- Clamps the outer rings of a preloaded bearing pair into its housing and carries a shaft seal.
- Datum is the housing's outer face. The bearings, 32 outside, start 4 mm inside it; the pair may be up to 0.5 mm narrower than nominal. Inner rings reach 20.5 diameter and must not be touched.
- Housing: 32 bore, four M4 threads on a 44 circle.
- Through the middle turns a 20 mm sleeve. Seal: 20 x 26 x 4, fitted from outside.
- A motor plate 13 thick lies on the housing and is centred by this part in a 56 bore.
- Axial load: up to 3 kN outward, when the slide runs into its stop.
- 600 a year.

The clamp force must reach the outer rings however wide the pair turns out. The spigot is therefore 4.8 mm long against a depth of 4, and the flange stands 0.8 mm off the housing. With a pair 0.5 mm narrow, 0.3 mm of gap remains and the screws still clamp.

The 22 mm bore clears both the inner rings and the sleeve. Spigot and rim are turned 0.04 mm under their bores, so the same part centres the motor plate.

It is turned from C45 in two chuckings, then drilled and blackened. Steel keeps the 4.5 mm flange stiff. The four M4 screws share 3 kN, 750 N each, or 750/8.8 = 85 MPa on top of their preload. The seal sits 4 mm deep from the outer face, and can be changed without taking the retainer off.

CAD program (build123d, mm):

```python
"""Bearing retainer. z = 0 is the flange's inner face; the spigot presses the outer rings and the rim pilots the motor plate."""

from build123d import *

EDGE = 0.5
BEARING = (15, 32, 9)  # each 7002 of the pair: bore, outside, width
SEAL = (20, 26, 4)
RETAINER_D, RETAINER_T, SPIGOT_L, RETAINER_BORE, RETAINER_PCD = 56, 4.5, 4.8, 22, 44
SLIP = 0.04  # play of a pilot
CLEARANCE = {3: 3.4, 4: 4.5, 5: 5.5, 6: 6.6}
UP = (0, 0, 1)
UNDER = (Align.CENTER, Align.CENTER, Align.MAX)


def at(point, way):
    """A place whose z axis points the given way."""
    return Plane(point, z_dir=way).location


def level(points, z, way=UP):
    """Places of an (x, y) pattern on a level face."""
    return [at((x, y, z), way) for x, y in points]


def drill(places, d, depth):
    with Locations(*places):
        Cylinder(d / 2, depth, align=UNDER, mode=Mode.SUBTRACT)


def seat(places, d, depth):
    """A bore with its lead-in."""
    drill(places, d, depth)
    with Locations(*places):
        Cone(d / 2 - EDGE, d / 2 + EDGE, 2 * EDGE, align=UNDER, mode=Mode.SUBTRACT)


def turned(*points):
    """Half section (radius, z) of a round piece."""
    with BuildSketch(Plane.XZ) as half:
        Polygon(*points, align=None)
    return half.sketch


rim, spigot = (RETAINER_D - SLIP) / 2, (BEARING[1] - SLIP) / 2
with BuildPart() as retainer:
    revolve(turned((RETAINER_BORE / 2, -SPIGOT_L), (spigot - EDGE, -SPIGOT_L), (spigot, EDGE - SPIGOT_L), (spigot, 0),
                   (rim, 0), (rim, RETAINER_T - EDGE), (rim - EDGE, RETAINER_T), (RETAINER_BORE / 2, RETAINER_T)), Axis.Z)
    seat(level([(0, 0)], RETAINER_T), SEAL[1], SEAL[2])
    with PolarLocations(RETAINER_PCD / 2, 4, 45):
        Hole(CLEARANCE[4] / 2)

result = retainer.part
```
